Design the thumb piece that fills our syringe dispenser when pushed 49.5 mm up the grip's front, and empties it on the way down. Heights are from the centre of its drive block, depths from the grip's flat front face.

The block, 8.6 mm wide and 8.4 mm high, comes out through a 9.3 mm slot and ends 2.6 mm in front of the face. A gate stub of up to 0.5 mm may stand on its end. On its top and bottom are hooks 4.5 mm wide and 0.55 mm high, which catch 4.3 mm behind the face. A steel rack lies 6.3 mm behind it.

At the bottom the thumb piece must land on the slot's end, 5.4 mm below the block's centre. At the top, the head bulges out from 11.6 mm above that centre. Gloved thumbs push up to 60 N either way. 10,000 a year.

The thumb pushes this part both ways, and it has to stay on a small block. It is an ABS moulding, 14.5 mm wide and 23.5 mm high, with a hollow for the thumb under a shelf that stands 10.7 mm out from its back. 

Two loops reach back through the slot and snap over the block's hooks. To pass a hook, a loop bends by about 0.5 mm; 1.5 × 1.26 × 0.5 / 7.15² is a strain of 1.8 %, which ABS stands for a snap fit. The eyes leave 0.25 mm behind the hooks, so the loops can drop fully home.

The lower loop also lands on the slot's end. A 60 N push shears its root, 8.6 × 1.26 mm, at 5.5 MPa. Bending is worse: the slot's edge bears 2.6 mm behind the root, and 60 × 2.6 / (8.6 × 1.26² / 6) is 69 MPa, where ABS yields at some 40 MPa. So the landing misses the 60 N as drawn. The block is a poor prop: it slides with the rack, and the loop meets it only after some 0.08 mm, at a strain of 1.5 × 1.26 × 0.08 / 2.6², or 2.2 %, where ABS yields from about 40 / 2200, or 1.8 %.

The lower loop's root must be thickened on its underside to 1.8 mm, tapering to the present loop at the part's back. Then 60 × 2.6 / (8.6 × 1.8² / 6) is 34 MPa. The taper makes the loop 1.5 times as stiff, so the snap strains it most at the taper's thin end, 4.65 mm from the hook, by 1.8 × 1.5 × 4.65 / 7.15, or still 1.8 %. The push also pries at the loops. Landing and prying are both to be tested, at 60 N.

The back is cored to leave a 2 mm front wall, with a 0.6 mm pocket for the gate stub.

The model, in CadQuery:

```python
"""Slider.

X = 0 is its back, 0.1 mm in front of the grip's face, and X points out of the grip.
Z = 0 is its lower end, 14.4 mm below the centre of the drive block.
"""

import cadquery as cq

DRAFT = 0.6
FRONT = 20
SLIDER_SLOT = (91, 156)
RACK_X = 10.7
RACK_THICK = 3
SLIDER_Z, SLIDER_HEIGHT, SLIDER_WIDTH, SLIDER_THICK, SLIDER_REACH = 82, 23.5, 14.5, 4.5, 10.7
SLIDER_HOLLOW = 2.5
LOOP_THICK = 1.2
EYE_LENGTH = 1.9
HOOK_X = 2
HOOK_WIDTH = 4.5
SNAP_ROOM, GATE_ROOM = 0.25, 0.6  # behind the block's hooks, and over its gate
BLOCK_WIDTH = 8.6
BLOCK_HEIGHT = 8.4
DOT_R, DOT_HEIGHT, DOT_PITCH = 0.8, 0.25, 2.2
RACK_FRONT = RACK_X + RACK_THICK
SLIDER_X = FRONT + 0.1
EYE_X = RACK_FRONT + HOOK_X - SNAP_ROOM - SLIDER_X
BLOCK_Z = SLIDER_SLOT[0] + LOOP_THICK + BLOCK_HEIGHT / 2

top, back, middle = SLIDER_HEIGHT, RACK_FRONT - SLIDER_X, BLOCK_Z - SLIDER_Z

front = (
    cq.Sketch()
    .rect(SLIDER_WIDTH, top)
    .vertices("<Y").fillet(3)
    .reset()
    .vertices(">Y").fillet(1.3)
    .reset()
)
slider = cq.Workplane("YZ", origin=(0, 0, top / 2)).placeSketch(front).extrude(SLIDER_REACH, taper=1)

# the hollow for the thumb
side = cq.Sketch().polygon([
    (2.5, -1), (SLIDER_THICK, 2), (SLIDER_THICK, top - 6.5), (SLIDER_REACH, top - 3),
    (SLIDER_REACH - 0.3, top + 1), (15, top + 1), (15, -1), (2.5, -1),
])
for corner, radius in (((SLIDER_THICK, 2, 0), 4), ((SLIDER_THICK, top - 6.5, 0), 5), ((SLIDER_REACH, top - 3, 0), 1.8)):
    side = side.vertices(cq.selectors.NearestToPointSelector(corner)).fillet(radius).reset()
slider = slider.cut(cq.Workplane("XZ").placeSketch(side).extrude(SLIDER_WIDTH, both=True))
slider = (
    slider.edges()
    .filter(lambda e: e.BoundingBox().xmin > 2 and (abs(e.Center().y) > 1 or not 0.3 < e.Center().z < top - 0.3))
    .fillet(1)
)

dots = (
    cq.Workplane(cq.Plane(origin=(SLIDER_THICK + DOT_HEIGHT - DOT_R, 0, 8.7), xDir=(-1, 0, 0), normal=(0, 0, 1)))
    .pushPoints([(0, 3.5 * j, DOT_PITCH * (k - 2.5)) for j in (-1, 0, 1) for k in range(6)])
    .sphere(DOT_R)
)
slider = slider.union(dots)

for z, height, depth in ((top / 2, top - 3.4, SLIDER_HOLLOW), (top - 2.6, 1.8, 6.5)):  # cored from behind
    slider = slider.cut(
        cq.Workplane("YZ", origin=(0, 0, z)).rect(SLIDER_WIDTH - 3.6, height).extrude(depth, taper=1)
    )

# a pocket takes the scar of the block's gate, either way up
pocket = cq.Sketch().rect(3, BLOCK_HEIGHT - 0.2).vertices().fillet(0.6).reset()
slider = slider.cut(
    cq.Workplane("YZ", origin=(SLIDER_HOLLOW, 0, middle)).placeSketch(pocket).extrude(GATE_ROOM, taper=5)
)

# over the block; the lower lands on the slot's end
loops = (
    cq.Workplane(cq.Plane(origin=(SLIDER_HOLLOW, 0, middle), xDir=(0, 1, 0), normal=(-1, 0, 0)))
    .rarray(1, BLOCK_HEIGHT + LOOP_THICK, 1, 2)
    .rect(BLOCK_WIDTH, LOOP_THICK + 0.06)
    .extrude(SLIDER_HOLLOW - back - 0.3, taper=DRAFT)
)
slider = slider.union(loops)

# their eyes
eyes = cq.Workplane("XY", origin=(EYE_X, 0, middle)).box(
    EYE_LENGTH, HOOK_WIDTH + 0.3, BLOCK_HEIGHT + 4 * LOOP_THICK, centered=(False, True, True)
)
slider = slider.cut(eyes)

result = slider
```
